This is the fixed half of the joint at which a drone's arm folds. Datum: centre of the joint face, x outward along the arm, z up.

- Inboard, it is bonded over a spar's spigot, 38 mm in diameter, from x = -74 to -34. The spigot has two 3.4 mm holes for the tips of M3 screws, at x = -68 and -58, pointing from its axis toward +y and 15° upward.
- Outboard, the moving half meets it at x = 0 and swings 120° toward +y. Its lug is 17 mm high, on a 6 mm spring pin, 26 mm long, upright at y = 15.
- A locking collar slides over both halves with a 47.3 mm bore and screws on to M50 x 2 between x = -27.5 and -17.5.
- A cable plug of 20 x 21 mm section must pass through.

Locked, the joint bears 98 N·m of bending, and the collar helps. Folded, the pin alone bears 64 N·m when people lift the machine by its arms. Spray and grit. Six per machine, 1,800 a year.

The folded case picks the metal. The pin sits in a fork with two eyes, each 4.4 mm thick and centred 21.6 mm apart, so 64 N·m puts 3.0 kN on each. An eye of 6 mm radius round a 6 mm hole, trimmed a little by the round nose, keeps about 25 mm², which gives 120 MPa. 7075-T6 yields near 500 and leaves room for wear and shocks. Hard anodising protects the bore from the pin.

Nearly everything else is round, so it is turned from bar, then milled at the nose. The 47 mm nose leaves 0.3 mm in the collar. The socket is 38.2 mm, a 0.1 mm bond line, with a 2.9 mm wall and two M3 screws in one flank.

The plug's way is 25 x 26 mm with 7 mm corners, shifted 4.5 mm away from the pin. That leaves 0.6 mm at the plug's corners. Behind it the bore opens to 36 mm. On the pin's side the face is cut back 14.7 mm, so the other half can swing through 120°.

The part in CadQuery (millimetres):

```python
"""Fold base. The fixed half: socket for the spar, M50 x 2 for the collar, and a fork that holds the pin. Behind the way the plug has room to step over to the spar's axis."""

import math
import cadquery as cq

FOLD_LIMIT = (114.9, 118.4, 120, 114.9, 118.5, 120)  # where an arm meets the next fold, or its own shoulder
GLUE = 0.1
SPIGOT_D = 38
SPIGOT_L = 40
FOLD_SLEEVE_D = 44
NOSE_D = 47
BASE_L, BASE_RING, BASE_THREAD = 74, (46, 38), (17.5, 27.5)
THREAD_D = 50
PIN_Y, PIN_D, PIN_L, KNUCKLE_R, LUG_HALF, FORK_PLAY = 15, 6, 26, 6, 8.5, 0.1
WAY, WAY_Y, WAY_L, PLUG_ROOM_D, MOUTH_CHAMFER = (25, 26, 7), -4.5, 21, 36, 1.5  # the way for the loom, beside the knuckles
FORK_RELIEF_Y = 8
RELIEF_R = 3.5
BASE_SCREW_X = (-68, -58)
FOLD_SCREW_UP = 15
RELIEF_DEPTH = (NOSE_D / 2 - PIN_Y) * math.tan(math.radians(max(FOLD_LIMIT) / 2))  # the shoulders meet at the end of the fold
SIGNS = (-1, 1)


def turned_x(profile):
    """The body that a profile of (x, diameter) sweeps about X."""
    return cq.Workplane("XY").polyline([(x, -d / 2) for x, d in profile]).close().revolve(360, (0, 0), (1, 0))


def rod(start, direction, d, length):
    return cq.Workplane(obj=cq.Solid.makeCylinder(d / 2, length, cq.Vector(*start), cq.Vector(*direction)))


def block(x, y, z):
    """A box between pairs of coordinates."""
    size = [abs(b - a) for a, b in (x, y, z)]
    return cq.Workplane("XY").box(*size, centered=False).translate((min(x), min(y), min(z)))


def way_outline(grow=0.0):
    """Across X. The arm's angled plug passes it, leads trailing, with 0.6 to spare at its corners."""
    outline = cq.Sketch().rect(WAY[0] + 2 * grow, WAY[1] + 2 * grow).vertices().fillet(WAY[2] + grow)
    joint_face = cq.Plane(origin=(0, WAY_Y, 0), xDir=(0, 1, 0), normal=(-1, 0, 0))
    return cq.Workplane(joint_face).placeSketch(outline)


MOUTH_END, MOUTH_INSET = -1, 1


def loom_way(length):
    """The way through a fold half's nose. Its edge is chamfered round the side away from the pin, where the loom runs out of the joint face."""
    deep = MOUTH_INSET + MOUTH_CHAMFER
    cut = way_outline(MOUTH_CHAMFER).extrude(deep, taper=45)
    cut = cut.cut(block((-deep - 1, deep), (MOUTH_END, NOSE_D), (-NOSE_D, NOSE_D)))
    for s in SIGNS:
        cone = turned_x([(0, 0), (0, 2 * deep), (-deep, 0)])
        cut = cut.union(cone.translate((0, MOUTH_END, s * (WAY[1] / 2 - MOUTH_INSET))))
    return cut.union(way_outline().extrude(length))


FORK_BANDS = [(LUG_HALF + FORK_PLAY, PIN_L / 2), (-PIN_L / 2, -LUG_HALF - FORK_PLAY)]
BASE_OUTSIDE = [(-BASE_L, FOLD_SLEEVE_D - 1), (0.5 - BASE_L, FOLD_SLEEVE_D), (-BASE_RING[1] - 1, FOLD_SLEEVE_D), (-BASE_RING[1], BASE_RING[0]), (-BASE_THREAD[1] - 2, BASE_RING[0]),
                (-BASE_THREAD[1], THREAD_D), (-BASE_THREAD[0] - 1.5, THREAD_D), (-BASE_THREAD[0], NOSE_D), (KNUCKLE_R, NOSE_D)]
BASE_INSIDE = [(-BASE_L, SPIGOT_D + 2 * GLUE + 1), (0.5 - BASE_L, SPIGOT_D + 2 * GLUE), (SPIGOT_L + 0.5 - BASE_L, SPIGOT_D + 2 * GLUE), (SPIGOT_L + 0.5 - BASE_L, PLUG_ROOM_D),
               (-WAY_L, PLUG_ROOM_D)]

# What is milled off the nose: all before the joint face but the knuckles, and the relief behind it
front = block((0, NOSE_D), (-NOSE_D, NOSE_D), (-NOSE_D, NOSE_D))
relief = block((-RELIEF_DEPTH, 0), (FORK_RELIEF_Y, NOSE_D), (-NOSE_D, NOSE_D))
for low, high in FORK_BANDS:
    front = front.cut(rod((0, PIN_Y, low), (0, 0, 1), 2 * KNUCKLE_R, high - low))
    relief = relief.cut(block((-RELIEF_DEPTH - 1, 1), (0, PIN_Y + KNUCKLE_R), (low, high)))
inner, outer = [cq.selectors.NearestToPointSelector((-RELIEF_DEPTH / 2, FORK_RELIEF_Y, s * PIN_L / 2)) for s in SIGNS]
relief = relief.edges(inner + outer).fillet(RELIEF_R)

base = turned_x([*BASE_OUTSIDE, (KNUCKLE_R, 0), (-WAY_L, 0), *BASE_INSIDE[::-1]])
base = base.cut(front).cut(relief)
base = base.cut(block((-RELIEF_DEPTH, 0), (0, PIN_Y), (FORK_BANDS[1][1], FORK_BANDS[0][0])))
base = base.cut(loom_way(WAY_L))
base = base.cut(rod((0, PIN_Y, -PIN_L), (0, 0, 1), PIN_D, 2 * PIN_L))

up = math.radians(FOLD_SCREW_UP)
for x in BASE_SCREW_X:
    base = base.cut(rod((x, 0, 0), (0, math.cos(up), math.sin(up)), 3, FOLD_SLEEVE_D))  # out of the flank on the pin's side

result = base
```
